- Job: keeps a snap-on solar panel from sliding along the two top rails of a small robot.
- The rails are 2 mm stainless rods, parallel and level, with centres 37 mm apart. The panel lies on top of them.
- The panel's clip has a notch 2.0 mm wide, open downward, on each side. The notch walls lie 12.7 to 17.2 mm from the centreline. They are flat from 0.4 mm above to 2.0 mm below the rails' undersides.
- Wing wires run along the outside of the rails, from 19.5 mm off the centreline outward. Keep clear of them.
- Load: 10 N along the rails, shared by both notches.
- Dry air, in view, handled.
- 10 a year.

A straight piece of 1.6 mm stainless wire across both rails does the whole job. In the 2.0 mm notch it leaves 0.2 mm a side, enough to drop the panel on by feel. Touching the rails from below, it occupies the first 1.6 mm under them, which lies wholly on the flat part of the notch walls.

It is 38 mm long. Each end reaches 0.5 mm past a rail's centre, where the two touch and are brazed, and stops 0.5 mm short of the wing wires.

The load is light: 5 N a side, about 3.5 mm in from the rail, gives 18 N mm, or 18 / 0.40 = 45 MPa. Annealed 304 yields at about 205 MPa.

The wire is straightened and cut to length on the bender. A bent or machined stop would add work and hold no better.

CAD program (build123d, mm):

```python
"""Clip stop."""

from build123d import *

WIRE_D = 1.6
STOP_L = 38.0


def straight_path(length):
    return [(-length / 2, 0, 0), (length / 2, 0, 0)]


points = straight_path(STOP_L)
d = WIRE_D
radius = None

points = [Vector(point) for point in points]
with BuildPart() as rod:
    with BuildLine() as centre:
        if len(points) > 2:
            FilletPolyline(*points, radius=radius)
        else:
            Line(*points)
    with BuildSketch(Plane(points[0], z_dir=points[1] - points[0])) as section:
        Circle(d / 2)
    sweep(section.sketch, centre.line)

result = rod.part
```
